- The fixed outer wheel of a small planetary gear inside a knee motor.
- Datum: floor of its seat in the aluminium housing, z = 0, on the motor's axis.
- Seat: 42.00 mm bore, 9.1 deep. The tube round it is only 1.4 mm thick, with the motor's stator bonded outside.
- Three planets: 30 teeth, module 0.5, 20 deg, profile shift -0.2, 6 mm wide from z = 1.3 to 7.3. They orbit at a radius of 11.25.
- Torque: 10 N m at the motor's peak, in both directions. It must not turn in its seat.
- Greased, closed room.
- 3,000 a year, two in each product.

The planets' orbit settles the tooth count: 30 + 2 × 11.25 / 0.5 = 75, cut with the same -0.2 shift.

- Load on each mesh: 10 N m / 18.75 mm / 3 = 178 N. Over 6 mm of module 0.5 tooth, with a form factor of 0.4, that bends the teeth with about 150 MPa. Quenched and tempered 42CrMo4 bears this without hardening after cutting, which could distort a thin ring.
- The blank is turned from tube and knurled, and then its teeth are broached straight through.
- The ring is 7.5 mm wide, so the planets run fully inside it.
- The outside is 42.02 mm, a light press for the thin housing tube, with a 0.3 mm lead-in. Above this pilot it has a straight knurl, so that it keys into the aluminium and cannot turn: the 0.02 mm press alone would give about 1.7 MPa, which with a friction of 0.15 holds 1.7 × 0.15 × 950 mm² × 21 mm = 5 N m, half of what is needed. The knurl has 264 crests at 0.5 mm pitch, from z = 2 to the top and 42.10 mm across. Even if they only stretch the tube and do not bite, their 0.10 mm press gives five times the pressure and holds 8.5 × 0.15 × 726 mm² × 21 mm = 19 N m. They swell the housing tube by 0.05 mm a side at most, and the stator's bonded seat has 0.08 mm a side for this.
- 1.5 mm of steel remains between the tooth roots and the bottom of the knurl.

The model, in build123d:

```python
"""Ring gear."""

from math import acos, cos, degrees, pi, radians, sin, tan
from build123d import *

LEAD_IN = 0.3
PIN_GRIP = 0.02
MODULE = 0.5
RING_TEETH = 75
SHIFT = 0.2
BACKLASH = 0.04
SUN_TOP = 35.1
NECK_BEARING_Z = (23.6, 27.6)
RING_GEAR_OD = 42
KNURL_Z, KNURL_CRESTS, KNURL_R = 2, 264, (21.05, 20.8)  # where the knurl starts above the pilot, and the radii of its crests and roots


def outline(corners, z=0.0):
    """A face from corners (x, y) or (x, y, radius)."""
    spots, stops = [Vector(c[0], c[1], z) for c in corners], []
    for k, (corner, here) in enumerate(zip(corners, spots)):
        back, on = (spots[k - 1] - here).normalized(), (spots[(k + 1) % len(spots)] - here).normalized()
        half, radius = acos(max(-1, min(1, back.dot(on)))) / 2, corner[2] if len(corner) > 2 else 0
        stops.append([here + back * (radius / tan(half)), here + (back + on).normalized() * (radius / sin(half) - radius), here + on * (radius / tan(half))] if radius else [here])
    edges = []
    for this, following in zip(stops, stops[1:] + stops[:1]):
        edges += [Edge.make_three_point_arc(*this)] if len(this) == 3 else []
        edges += [Edge.make_line(this[-1], following[0])] if (this[-1] - following[0]).length > 1e-6 else []
    face = Face(Wire(edges))
    return face if face.normal_at().Z > 0 else -face


def section(corners):
    """Half a section (radius, z) for a revolve about Z."""
    return Plane.XZ * outline(corners)


def teeth(count, shift, tip, root, thinner, first=90):
    """The face of an involute wheel with a tooth at the angle first."""
    pitch = MODULE * count / 2
    base, involute = pitch * cos(radians(20)), lambda a: tan(a) - a
    half = lambda r: (MODULE * (pi / 2 + 2 * shift * tan(radians(20))) - thinner) / (2 * pitch) + involute(radians(20)) - involute(acos(min(base / r, 1)))
    foot, edges = max(base, root), []
    for k in range(count):
        at = lambda r, side, more=0: Vector(r, 0).rotate(Axis.Z, first + 360 * (k + more) / count + side * degrees(half(r)))
        flank = (foot, (2 * foot + tip) / 3, tip)
        edges += [Edge.make_line(at(root, -1), at(foot, -1))] if foot > root else []
        edges += [Edge.make_three_point_arc(*(at(r, -1) for r in flank)), Edge.make_three_point_arc(at(tip, -1), at(tip, 0), at(tip, 1)), Edge.make_three_point_arc(*(at(r, 1) for r in flank[::-1]))]
        edges += [Edge.make_line(at(foot, 1), at(root, 1))] if foot > root else []
        edges.append(Edge.make_three_point_arc(at(root, 1), at(root, 0, 0.5), at(root, -1, 1)))
    return Face(Wire(edges))


def ring_teeth():
    pitch = MODULE * (RING_TEETH / 2 - SHIFT)
    return teeth(RING_TEETH, -SHIFT, pitch + 1.25 * MODULE, pitch - 0.85 * MODULE, -BACKLASH, first=270)


RING_GEAR_FIT, RING_GEAR_WIDTH = RING_GEAR_OD + PIN_GRIP, SUN_TOP - NECK_BEARING_Z[1]
RING_GEAR_OUTSIDE = [(RING_GEAR_FIT / 2 - LEAD_IN, 0), (RING_GEAR_FIT / 2, LEAD_IN), (RING_GEAR_FIT / 2, KNURL_Z)]


def knurl():
    """The face of the straight knurl that keys the ring into the housing."""
    spots = [(KNURL_R[k % 2], pi * k / KNURL_CRESTS) for k in range(2 * KNURL_CRESTS)]
    return outline([(r * cos(a), r * sin(a)) for r, a in spots], KNURL_Z)

with BuildPart() as ring:
    revolve(section([(0, 0), *RING_GEAR_OUTSIDE, (0, KNURL_Z)]), Axis.Z)
    extrude(knurl(), RING_GEAR_WIDTH - KNURL_Z, dir=(0, 0, 1))
    extrude(ring_teeth(), RING_GEAR_WIDTH, dir=(0, 0, 1), mode=Mode.SUBTRACT)

result = ring.part
```
